The fixed half of a robot archer's grip on an arrow. A sprung finger is the other half. Heights are from the hand's plate; the rest is from the release servo's axis.

- Shaft: 6 mm, parallel to the plate, 22.5 high, 6 to the jaw's side of the axis.
- Finger pad: presses the shaft with 53 N, 15 to 35 mm ahead.
- On release the arrow flies forward through the grip. One of its three vanes, 12 high and 0.8 thick, points into the jaw and enters from behind.
- Threads: two M2.5 under the 3 mm plate, 17.3 ahead and behind, 18 to the jaw's side.
- The servo's 28 mm horn, with lever and screw heads, turns up to 8.5 high.
- When the arrow is let go at full draw, the hand leans on the bow behind it with 22 N, through a rubber pad 20 x 8 x 8, centred 45.5 high and 26 to the jaw's side.
- Two a year.

Different shafts of one size must always lie on the same line, so the jaw is a 60 degree vee. Each flank then bears as much as the pad, 53 N, which adds grip.

The vane needs a way through. A slot 4 wide runs behind the vee, 3 mm deeper than the vane's tip. The shaft touches the flanks 5.2 apart, so the slot leaves those lines whole. At the rear it flares to 10 over 16 mm to catch a vane that comes in off line, and about 41 mm of vee remain ahead.

The jaw stands on a foot behind the horn, 0.6 clear of it, and overhangs the lever from 9.5 up. The screw heads sit at that height too, down deep counterbores and below the slot.

A post 10 x 8, rising 25 mm at the rear, carries the bow pad. Its root has a 6.5 radius, and 22 N, 15 mm above the root, bends it by only 2.5 MPa. Overhang, slot and post suit milling from 6061, in three set-ups.

CAD program (CadQuery, mm):

```python
"""Arrow jaw. The shaft lies in a vee; the slot behind it lets the cock vane through, and is flared where the vane comes in. The post anchors the hand on the bow.
The origin is the middle of the release servo: the hand's plate has its face at z = 20.5, x points ahead, and the jaw lies toward -y."""

import math
import cadquery as cq

T = 3  # how far the post's outline reaches down into the jaw
CLEAR25 = 2.7
HEAD25 = 4.8
SMALL = {"half": 20.5, "tail": 48.1}  # MX-64R
SIDE_X, SIDE_Y = 17.3, (4, -18, -40)  # M2.5 flange holes
ARROW_D = 6
ARROW_Y = -6
ARROW_Z = 43
JAW_X, JAW_BACK, JAW_STEP, JAW_FACE, JAW_UNDER, JAW_TOP = (-21, 33), -30, -14.6, ARROW_Y - 0.5, 30, 51
VEE_ANGLE, VANE_SLOT, VANE_FLOOR, JAW_SEAT = 60, 4, ARROW_Y - 18, 30
FLARE_W, FLARE_L = 10, 16
ANCHOR_W = 10
ANCHOR_T = 8
ANCHOR_TOP = 76
ANCHOR_R = 6.5


def both_sides(points):
    return [(side * x, y) for x, y in points for side in (-1, 1)]


def side_holes(rows=SIDE_Y):
    return both_sides([(SIDE_X, y) for y in rows])


def anchor_outline():
    """The jaw's back with its post, in x and z."""
    (rear, front), post = JAW_X, JAW_X[0] + ANCHOR_W
    return (
        cq.Workplane("XZ", origin=(0, JAW_BACK, 0))
        .moveTo(rear, JAW_TOP - T)
        .lineTo(front, JAW_TOP - T)
        .lineTo(front, JAW_TOP)
        .lineTo(post + ANCHOR_R, JAW_TOP)
        .tangentArcPoint((post, JAW_TOP + ANCHOR_R), relative=False)
        .lineTo(post, ANCHOR_TOP)
        .lineTo(rear, ANCHOR_TOP)
        .close()
    )


half = math.radians(VEE_ANGLE / 2)
apex = ARROW_Y - ARROW_D / 2 / math.sin(half)
wide = (JAW_FACE - apex) * math.tan(half)
jaw = (
    cq.Workplane("YZ", origin=(JAW_X[0], 0, 0))
    .polyline([
        (JAW_BACK, SMALL["half"]), (JAW_STEP, SMALL["half"]), (JAW_STEP, JAW_UNDER), (JAW_FACE, JAW_UNDER), (JAW_FACE, ARROW_Z - wide),
        (apex, ARROW_Z), (JAW_FACE, ARROW_Z + wide), (JAW_FACE, JAW_TOP), (JAW_BACK, JAW_TOP),
    ])
    .close()
    .extrude(JAW_X[1] - JAW_X[0])
    .union(anchor_outline().extrude(-ANCHOR_T))
)

# the vane's slot, with its flare at the rear
vane_slot = (
    cq.Workplane("XZ", origin=(0, JAW_FACE, ARROW_Z))
    .polyline([
        (JAW_X[0], -FLARE_W / 2), (JAW_X[0] + FLARE_L, -VANE_SLOT / 2), (JAW_X[1], -VANE_SLOT / 2),
        (JAW_X[1], VANE_SLOT / 2), (JAW_X[0] + FLARE_L, VANE_SLOT / 2), (JAW_X[0], FLARE_W / 2),
    ])
    .close()
    .extrude(JAW_FACE - VANE_FLOOR)
)

result = (
    jaw.cut(vane_slot)
    .copyWorkplane(cq.Workplane("XY", origin=(0, 0, JAW_TOP)))
    .pushPoints(side_holes(SIDE_Y[1:2]))
    .cboreHole(CLEAR25, HEAD25, JAW_TOP - JAW_SEAT)
)
```
